In a servo's gear train, this pinion turns at up to 5,700 rpm on a hardened 2.5 mm pin and puts 41 N on the next wheel's teeth at stall. Heights count from the bush it stands on: its own driven wheel, 1 mm thick, has to be fixed to it from 0.1 to 1.1 mm; it drives a wheel of 47 teeth, module 0.3, profile shift -0.5, 9 mm away, from 1.5 to 3.3 mm; and another gear begins above it on the pin at 3.7 mm. The gear can float up by 0.2 mm or so, beside a third wheel, 17.2 mm across, whose axis is 11 mm away and whose underside is also at 3.7 mm. The train is greased, and 30,000 pinions are made a year on machines that can't grind bores under 3 mm.

The centre distance gives 13 teeth. With a shift of +0.5 the root is 3.45 mm across, which leaves 0.46 mm of wall over the pin. A hardened case would take up much of that wall, and quenching would move a bore that can't be ground afterwards. For 41 N I use 42CrMo4 toughened as sold, and ream the bore to 2.53 mm.

The pinion is 3.5 mm long, with 0.1 mm free at each end. Over the lowest 1 mm its teeth are turned down to 4.2 mm. The wheel is pressed there, gripped by the teeth, between their shoulder and the bush.

At full diameter, 4.71 mm, the pinion would pass the 17.2 mm wheel by 11 - 8.6 - 2.355 = 0.045 mm when it floats up. The top 0.4 mm is turned to 4.4 mm, which makes the gap 0.2 mm. This shortens the teeth over the last 0.1 mm of the driven wheel's face.

The part in build123d (millimetres):

```python
"""First pinion. z = 0 is its lower end, 0.1 mm above the bush.

The heights that end in _H count from the servo's bottom face, 22 mm below the bush.
"""

import math
from collections import namedtuple
from build123d import *

MODULES = (0.3, 0.3, 0.3, 0.4)
PINION_TEETH = (10, 13, 11, 13)
FACES = (1, 1.8, 2.7, 4.4)  # of the wheels
PRESSURE_ANGLE = 20
SHIFTS = (0.35, 0.5, 0.5, 0.5)  # plus on the pinion, minus on the wheel
TOPPING = 0.15  # modules off the pinions' tips, which leaves them a land of 0.4 to 0.5 of the module
PINION_BACKLASH = (0.03, 0.03, 0.03, 0.025)  # off each tooth
Teeth = namedtuple("Teeth", "module count shift backlash topping")
PINIONS = [Teeth(*mesh, TOPPING) for mesh in zip(MODULES, PINION_TEETH, SHIFTS, PINION_BACKLASH)]
END_PLAY, WHEEL_GAP, EDGE_BREAK = 0.1, 0.4, 0.1  # END_PLAY: at each thrust face of the three gears, and once on the output shaft
PIN_BORE = 2.53
STUB_D = {1: 4.2, 2: 3.6, 3: 5.6}  # each pinion's teeth are turned down to this inside its wheel
END_RELIEF_D, END_RELIEF_L = 4.4, WHEEL_GAP  # the first pinion's free end is turned down to clear the output wheel's tips wherever the gears float
BELL_WEB = 2.2
DISH_DEPTH = 0.5
WHEEL_1_H = 22.1
WHEEL_2_H = WHEEL_1_H + FACES[0] + WHEEL_GAP
OUTPUT_H = WHEEL_2_H + FACES[1] + WHEEL_GAP
WHEEL_3_H = OUTPUT_H + FACES[3] + WHEEL_GAP
GEARS_TOP_H = WHEEL_3_H + FACES[2]
DISH_H = GEARS_TOP_H - DISH_DEPTH
BELL_TOP_H = WHEEL_3_H - WHEEL_GAP
PINION_2_H = BELL_TOP_H - BELL_WEB
UPPER_PIVOT_H = GEARS_TOP_H + WHEEL_GAP
PINION_L = {1: OUTPUT_H - END_PLAY - WHEEL_1_H, 2: UPPER_PIVOT_H - END_PLAY - PINION_2_H, 3: DISH_H - OUTPUT_H}
STUB_L = {1: FACES[0], 2: BELL_WEB, 3: FACES[2] - DISH_DEPTH}
CUT = Mode.SUBTRACT


def polar(radius, angle):
    return radius * math.cos(angle), radius * math.sin(angle)


def tip_d(teeth):
    return teeth.module * (teeth.count + 2 + 2 * teeth.shift - 2 * teeth.topping)


def root_d(teeth):
    return teeth.module * (teeth.count - 2.5 + 2 * teeth.shift)


def base_r(teeth):
    return teeth.module * teeth.count / 2 * math.cos(math.radians(PRESSURE_ANGLE))


def half_tooth(teeth, radius):
    """Half the angle that an involute tooth covers at this radius."""
    alpha, there = math.radians(PRESSURE_ANGLE), math.acos(min(base_r(teeth) / radius, 1))
    return (math.pi / 2 + 2 * teeth.shift * math.tan(alpha) - teeth.backlash / teeth.module) / teeth.count + math.tan(alpha) - alpha - math.tan(there) + there


def gear_outline(plane, teeth):
    """Involute spur teeth, the first on +x."""
    tip, root = tip_d(teeth) / 2, root_d(teeth) / 2
    foot = max(root, base_r(teeth))
    flank = [(r, half_tooth(teeth, r)) for r in (foot, (foot + tip) / 2, tip)]
    pitch, edges = 2 * math.pi / teeth.count, []
    for k in range(teeth.count):
        rising = [polar(r, k * pitch - half) for r, half in flank]
        falling = [polar(r, k * pitch + half) for r, half in reversed(flank)]
        gap = [polar(root, k * pitch + a) for a in (flank[0][1], pitch / 2, pitch - flank[0][1])]
        edges += [Edge.make_three_point_arc(*three) for three in (rising, (rising[2], polar(tip, k * pitch), falling[0]), falling, gap)]
        if foot > root:
            edges += [Edge.make_line(falling[2], gap[0]), Edge.make_line(gap[2], polar(foot, (k + 1) * pitch - flank[0][1]))]
    return plane * Face(Wire(edges))


def half_section(*points):
    """A closed outline of (radius, z) points, to revolve about z."""
    with BuildSketch(Plane.XZ) as sketch:
        Polygon(*points, align=None)
    return sketch.sketch


def pinion(stage):
    """A pinion whose teeth are turned down at z = 0, where the wheel is pressed on."""
    tip, stub, length = tip_d(PINIONS[stage]) / 2, STUB_D[stage] / 2, PINION_L[stage]
    with BuildPart() as part:
        extrude(gear_outline(Plane.XY, PINIONS[stage]), length, dir=(0, 0, 1))
        revolve(half_section((stub - EDGE_BREAK, 0), (tip + 1, 0), (tip + 1, STUB_L[stage]), (stub, STUB_L[stage]), (stub, 2 * EDGE_BREAK)), Axis.Z, mode=CUT)
    return part.part


def bored_pinion(stage):
    with BuildPart() as part:
        add(pinion(stage))
        Hole(PIN_BORE / 2)
    return part.part


tip, relief, top = tip_d(PINIONS[1]) / 2, END_RELIEF_D / 2, PINION_L[1]
with BuildPart() as part:
    add(bored_pinion(1))
    revolve(half_section((relief, top - END_RELIEF_L), (tip + 1, top - END_RELIEF_L), (tip + 1, top), (relief, top)), Axis.Z, mode=CUT)

result = part.part
```
